- Steadies the free end of a hollow output tube in a robot joint, and holds the rubber bush that grips the wires coming out of it.
- Datum: underside of a fixed sheet plate, 1.5 mm thick, with an 18 mm hole on the joint's axis.
- Below the plate: a ball bearing 24 mm across and 5 mm wide, from 2 to 7 mm under the datum. Its inner ring and the tube turn; its outer ring stands still. The tube ends level with the bearing's top. A ring 30 mm across turns with the tube below the bearing, its top 7.7 mm under the datum.
- Above the plate: a slit bush 13.6 mm across when free. It needs a 13 mm bore from 1.1 to 5 mm above the datum, and a rim there for its 15.6 mm collar.
- Motion: one turn either way at 180°/s; light loads, no lubrication.
- Must not chafe the wires or conduct.
- Need: 12,000 a year.

One piece joins three things on one axis: plate, bearing and bush. Acetal insulates, is kind to wires and springs enough to be pressed together without screws.

Below the plate it is a cup 27.6 mm across. The bearing seat is 23.88 mm, 0.06 mm under on the radius, so the bearing is held by the press alone; the mouth flares to lead it in. A 21 mm recess behind it keeps the turning inner ring off the floor.

Above, a neck 18.12 mm across presses into the plate's hole, and the cup's shoulder stops on the underside. The neck rises 5 mm, and its 13 mm bore squeezes the slit bush shut on the wires. Its top carries the bush's collar.

I turn it from bar. A moulding would be cheaper to repeat, but shrinkage would make the bearing seat uncertain.

CAD program (CadQuery, mm):

```python
"""Large wire guide."""

import math
import cadquery as cq

BEARINGS = {6800: (10, 19, 5), 6802: (15, 24, 5), 6805: (25, 37, 7)}  # bore, outside, width
PLASTIC_GRIP = 0.06  # on the radius of a pressed acetal piece
POSTS = {"Lower": (15, 9), "Middle": (12, 8), "Upper": (7, 6)}  # body, stud
HEAT_T = 1.5
SPACER_T = 0.8
BOARD_T = 1.6
HEAT_AT = POSTS["Lower"][0]
BOARD_AT = HEAT_AT + HEAT_T + SPACER_T
GUIDE_AT = BOARD_AT + BOARD_T + POSTS["Middle"][0]
TUBE_END = GUIDE_AT - 2
GUIDE_FLOOR = 1.6
BUSH = (1.1, 5, 1)  # strain relief in the wire guide: lower end, top of the guide, collar

L = dict(tube_bearing=6802, tube_bore=13)


def broken(points):
    """A profile in which each (radius, height, chamfer) corner is cut back along both of its edges."""
    out = []
    for k, (r, z, *size) in enumerate(points):
        for other in (points[k - 1], points[(k + 1) % len(points)]) if size else ():
            run = math.hypot(other[0] - r, other[1] - z)
            out.append((r + (other[0] - r) * size[0] / run, z + (other[1] - z) * size[0] / run))
        if not size:
            out.append((r, z))
    return out


def wire_guide_profile(tube_bearing, tube_bore):
    """Holds the rear bearing of the output tube, and the bush that grips the wires."""
    guide_r, guide_w = BEARINGS[tube_bearing][1] / 2, BEARINGS[tube_bearing][2]
    bore, neck, seat = tube_bore / 2, tube_bore / 2 + 2.5 + PLASTIC_GRIP, guide_r - PLASTIC_GRIP
    low, top = TUBE_END - GUIDE_AT - guide_w, BUSH[1]
    return broken([(guide_r + 0.3, low), (guide_r + 1.8, low), (guide_r + 1.8, 0), (neck, 0), (neck, top, 0.5), (bore, top, 0.5),
                   (bore, -GUIDE_FLOOR), (guide_r - 1.5, -GUIDE_FLOOR), (guide_r - 1.5, -2), (seat, -2), (seat, low + 0.5)])


profile = wire_guide_profile(**L)

result = cq.Workplane("XZ").polyline(profile).close().revolve(360, (0, 0), (0, 1))
```
